One small plain bearing is wanted for three places in a solenoid-driven gate, so that we stock a single piece.

Twice it goes into the gate itself, from above and below, into a 6 mm hole that is 15 mm deep. It must stay there without glue and turn on a 3.98 mm steel pin. It also has to hold the aluminium gate at least 1 mm off the sheet above and below.

The third time it is a loose roller on a fixed 4 mm pin. It runs along a slot 6.26 mm wide in a 1.5 mm deck, must not drop through, and keeps a link 1 mm above the deck. Below the deck it runs against a rubber stop and needs at least 3 mm of its side for that.

Loads are about 15 N sideways, with short strokes and no lubrication, in a classroom. That makes 1,800 a year.

Running dry against steel at 15 N suggests acetal: on a 4 mm pin and 5 mm of length that is 0.75 MPa. The bush is turned and reamed from rod.

The shank is 6.06 mm across. In the gate's 6 mm hole this is a light press fit, and in the 6.26 mm slot it leaves 0.2 mm to roll. Pressing squeezes the bore, so I make it 4.12 mm; I expect about 4.05 mm in the gate, still free on the 3.98 mm pin. The loose roller keeps the full 4.12 mm on its 4 mm pin.

A flange 8 mm across and 1 mm thick does the spacing in all three places, and it is too wide to fall through the slot. The shank is 5 mm long: two fit into the 15 mm hole with room between them, and the roller shows 3.5 mm below the deck for the stop. A 0.3 mm chamfer starts the shank in its hole.

The model, in OpenSCAD:

```openscad
// Pivot bush.

$fn = 96;

LEAD_IN = 0.3;
BUSH_D = 6;
BUSH_BORE = 4.12;  // pressing in closes the bore to 4.05
BUSH_L = 5;
BUSH_FLANGE_D = 8;
BUSH_FLANGE_T = 1;
BUSH_PRESS = 0.06;

r = (BUSH_D + BUSH_PRESS) / 2;
bore = BUSH_BORE / 2;

rotate_extrude()
    polygon([
        [bore, -BUSH_FLANGE_T],
        [BUSH_FLANGE_D / 2, -BUSH_FLANGE_T],
        [BUSH_FLANGE_D / 2, 0],
        [r, 0],
        [r, BUSH_L - LEAD_IN],
        [r - LEAD_IN, BUSH_L],
        [bore, BUSH_L]
    ]);
```
